- Top of a truck's mast, the base for everything that looks around.
- Datum: the mast's axis; y rearward. The mast is an aluminium tube, 60 outside and 44 inside, ending under this part.
- On top: a navigation lidar, body 72 x 68 with lugs to 102 across, centred at y = -32, four M4 screws from above at x = ±44, y = -8 and -56.
- Also on top: a camera with M4 threads in its underside, x = ±22, y = -84.
- Below: two side cheeks with M4 threads in their top edges, x = ±68, y = -15 and -65.
- Round it: a sheet hood, 146 inside, held by M4 screws from both sides at y = -80 and 0. Its back hangs down behind this part, with the inner face at y = 38; its front, at y = -100, ends 0.5 above this part.
- Leads of lidar and camera go down inside the tube.
- Somebody may pull with 200 N. The lidar must stay level.
- 200 a year.

Five neighbours meet here, and a flat plate can serve them all. It is 6061-T6, like the tube, so that the two can be welded directly and anodised together.

Strength is no issue: 200 N on the front edge, 76 ahead of the tube, bends a section of 146 x 10 with only 6 MPa. The hood's screws settle the thickness. They enter the side edges, and 10 mm leaves 3 mm above and below an M4 thread. That same thickness keeps the lidar level under the pull, which bends the front edge by less than 0.1 mm. It can't undo a tilt left by welding, so the lidar is set level with shims under its base once the mast stands.

The plate is 146 wide to fill the hood and 144 long, and reaches further forward than back because lidar and camera sit ahead of the mast. A hole of 28 for the leads lies 12 behind the axis, where the lidar's base leaves most of it open. It reaches 26 behind the axis, but the tube's bore only 22, so up to 4 mm of the tube's end lies bare in the hole, where a sharp inner edge can chafe the leads. The tube's designer is asked to round that edge by 1 mm before the plate is welded on. The hole's own edges, over which the leads turn down, are rounded by 1 mm as well.

The outline and the hole for the leads are laser cut. The hole's edges are rounded before welding, while the lower one can still be reached. Screw holes and threads are made after welding, so that heat can't shift them.

The model, in build123d:

```python
"""Head plate, its underside on z = 0. The mast's axis stands at x = 0, y = 400."""

from build123d import *

Z = (0, 0, 1)
SIDES = (1, -1)
CUT = Mode.SUBTRACT
CLEAR = {3: 3.4, 4: 4.5, 5: 5.5, 6: 6.6, 8: 9, 10: 11, 12: 13.5}  # clearance holes, ISO 273
PITCH = {3: 0.5, 4: 0.7, 5: 0.8, 6: 1, 8: 1.25, 10: 1.5, 12: 1.75}  # coarse threads, ISO 261


def grid(xs, ys):
    return [(x, y) for x in xs for y in ys]


def pair(half, middle=0):
    return middle + half, middle - half


HEAD_T = 10
HEAD_W = 150
HEAD_Y = (300, 440)
HOOD_T = 2
HOOD_SCREW_YS = (320, 400)
CHEEK_Y = 360
CHEEK_SCREWS = pair(25)
CHEEK_X = HEAD_W / 2 - HOOD_T - HEAD_T / 2
LIDAR_Y = 368
LIDAR_SCREWS = grid(pair(44), pair(24))
HEAD_WAY = ((0, 412), 28)
HEAD_WAY_EDGE = 1  # rounds both edges of the hole for the leads, before welding
CAMERA_Y, CAMERA_SCREWS = 316, pair(22)


def place(point, way=Z, x_dir=None):
    """A frame at point whose z axis runs along way."""
    return Plane(point, x_dir=x_dir, z_dir=way).location


def holes(diameter, points):
    """Round holes in the open sketch."""
    with Locations(*points):
        Circle(diameter / 2, mode=CUT)


def boss(diameter, length, points=((0, 0, 0),), way=Z, mode=Mode.ADD):
    """Cylinders that start at points and run along way."""
    with Locations(*(place(p, way) for p in points)):
        Cylinder(diameter / 2, length, align=(Align.CENTER, Align.CENTER, Align.MIN), mode=mode)


def bore(diameter, depth, points=((0, 0, 0),), way=Z):
    boss(diameter, depth, points, way, CUT)


def blind_thread(size, depth, points, way, pitch=None):
    """A tapped hole, with the core drilled on for two and a half pitches."""
    pitch = pitch or PITCH[size]
    bore(size, depth, points, way)
    bore(size - pitch, depth + 2.5 * pitch, points, way)


def moved(points, by):
    return [(x + by[0], y + by[1]) for x, y in points]


HEAD_HALF = HEAD_W / 2 - HOOD_T
CHEEK_HOLES = [(x, CHEEK_Y + y) for x in pair(CHEEK_X) for y in CHEEK_SCREWS]

front, back = HEAD_Y[0] - 6, HEAD_Y[1] - HOOD_T
with BuildPart() as part:
    with BuildSketch():
        with Locations((0, (front + back) / 2)):
            RectangleRounded(2 * HEAD_HALF, back - front, 5)
        holes(HEAD_WAY[1], [HEAD_WAY[0]])
        holes(4, moved(LIDAR_SCREWS, (0, LIDAR_Y)))
        holes(CLEAR[4], CHEEK_HOLES + grid(CAMERA_SCREWS, [CAMERA_Y]))
    extrude(amount=HEAD_T)
    fillet(part.edges().filter_by(GeomType.CIRCLE).group_by(SortBy.RADIUS)[-1], HEAD_WAY_EDGE)  # the hole for the leads is the largest
    for s in SIDES:
        blind_thread(4, 9, [(s * HEAD_HALF, y, HEAD_T / 2) for y in HOOD_SCREW_YS], (-s, 0, 0))

result = part.part
```
